Upper half of an exoskeleton's telescopic thigh, 40 a year. Heights are below the hip's pitch axis, on the thigh's axis.

Top: a 34 mm thrust ring ends at 38. A 22 mm spigot turns inside in two needle bearings, 28 outside and 20 long, starting at 51.5 and 75, with a 28 × 4 seal above. A 25 mm rubber bush is pressed in from 97 to 109. A 6 mm stop pin at 41.5 points rearward to 17 mm radius and must stop the turn at 20 degrees each way.

Bottom: a 24.9 mm slider enters. An M6 screw from behind locks it, 178 down when the hip-to-knee length is 425; that length must set from 380 to 440 in steps of at most 20. A collar squeezes the end to remove play. At 380 the knee's socket reaches up to 266.

Bending: 290 N m at the hip, falling evenly to zero 845 below.

Bearings, bush and slider share one axis, so I turn the part from thick-walled 7075 tube. It is 213 mm long, ending at 251, above the knee's socket.

The head is 34 mm outside for 60 mm, bored 27.96 and 57 deep; the bearings press in by 0.04. A notch 7.5 mm deep in its rear edge gives the stop pin 20 degrees each way. Below, the tube is 30 mm over a 25 mm bore, which holds the rubber bush and guides the slider.

Seven 6.1 mm holes, 14 mm apart, set the thigh from 369 to 453. They are in the rear wall only, where a load behind the knee compresses the metal and sideways bending leaves it nearly unstressed. At the top hole 248 N m over 1,090 mm³ is 228 MPa, before the local rise at its edge.

Two slits, 3 wide and 38 long, let the collar close the lower end. The lowest hole starts 4 mm above them.

The model, in FreeCAD:

```python
"""Thigh tube. From its slit lower end; its head holds the yaw bearings, and is notched for the post's stop pin.
The setting holes are in its rear wall alone, which the locked knee presses and the leg's sideways bending leaves unstressed."""

from math import cos, radians, sin
import FreeCAD as App
import Part
from FreeCAD import Vector

HIP_Z = 935
YAW = 20
LEAD = 0.5                                    # lead-in chamfer
SEAT_PRESS = 0.04
TOUCH = 0.03                                  # left at a stop at the end of its range
COLLAR_D, COLLAR_END, YAW_RING_T = 34, 36, 2
YAW_PIN_D = 6
YAW_NOTCH = 7.5
SPIGOT_D = 22
YAW_BEARING, YAW_BEARINGS_Z = (SPIGOT_D, 28, 20), (51.5, 75)   # HN2220: bore, outside, width; their tops under the hip axis
THIGH_D, THIGH_END, THIGH_HEAD_L = 30, 684, 60
THIGH_TOP = HIP_Z - COLLAR_END - YAW_RING_T
THIGH_BORE = 25
INNER_TOP = 765
CLAMP_L = 38
SLIT_L = CLAMP_L
SLIT_W = 3
THIGH_LOCK_Z, THIGH_LOCK_HOLE = INNER_TOP - 8 - THIGH_END, 6.1   # over the tube's end
THIGH_PITCH = 14
THIGH_STEPS = range(-2, 5)
Y = Vector(0, 1, 0)


def swung(point, angle, about=(0, 0)):
    """A point of a plane, turned about another."""
    u, v, a = point[0] - about[0], point[1] - about[1], radians(angle)
    return about[0] + u * cos(a) - v * sin(a), about[1] + u * sin(a) + v * cos(a)


YAW_SEAT, YAW_SEAT_END = YAW_BEARING[1] - SEAT_PRESS, YAW_BEARINGS_Z[1] + YAW_BEARING[2]


def yaw_notch():
    off = YAW_PIN_D / 2 + TOUCH
    return [swung((off, 0), -YAW), swung((off, COLLAR_D), -YAW), swung((-off, COLLAR_D), YAW), swung((-off, 0), YAW)]


def slit_end(d):
    """The two slits under a telescope's clamp."""
    x, w = -d / 2 - 1, SLIT_W / 2
    a, b = Vector(x, -w, -SLIT_W), Vector(x, w, -SLIT_W)
    c, e = Vector(x, w, SLIT_L - w), Vector(x, -w, SLIT_L - w)
    wire = Part.Wire([
        Part.LineSegment(a, b).toShape(),
        Part.LineSegment(b, c).toShape(),
        Part.Arc(c, Vector(x, 0, SLIT_L), e).toShape(),
        Part.LineSegment(e, a).toShape(),
    ])
    return Part.Face(wire).extrude(Vector(d + 2, 0, 0))


THIGH_L = THIGH_TOP - THIGH_END
THIGH_SEAT_L = YAW_SEAT_END - COLLAR_END - YAW_RING_T
THIGH_HOLES = [THIGH_LOCK_Z + k * THIGH_PITCH for k in THIGH_STEPS]

r, head, neck = THIGH_D / 2, COLLAR_D / 2, THIGH_L - THIGH_HEAD_L
part = Part.makeCylinder(r, neck - 10).multiFuse([
    Part.makeCone(r, head, 10, Vector(0, 0, neck - 10)),
    Part.makeCylinder(head, THIGH_HEAD_L, Vector(0, 0, neck)),
]).removeSplitter()

part = part.cut(Part.makeCylinder(THIGH_BORE / 2, THIGH_L))
part = part.cut(Part.makeCylinder(YAW_SEAT / 2, THIGH_SEAT_L, Vector(0, 0, THIGH_L - THIGH_SEAT_L)))
part = part.cut(Part.makeCone(YAW_SEAT / 2, YAW_SEAT / 2 + LEAD, LEAD, Vector(0, 0, THIGH_L - LEAD)))

corners = [Vector(u, v, THIGH_L - YAW_NOTCH) for u, v in yaw_notch()]
notch = Part.Face(Part.makePolygon(corners + corners[:1]))
part = part.cut(notch.extrude(Vector(0, 0, YAW_NOTCH)))

part = part.cut(slit_end(THIGH_D))
for z in THIGH_HOLES:
    part = part.cut(Part.makeCylinder(THIGH_LOCK_HOLE / 2, r + 1, Vector(0, 0, z), Y))

result = part.removeSplitter()
Part.show(result)
```
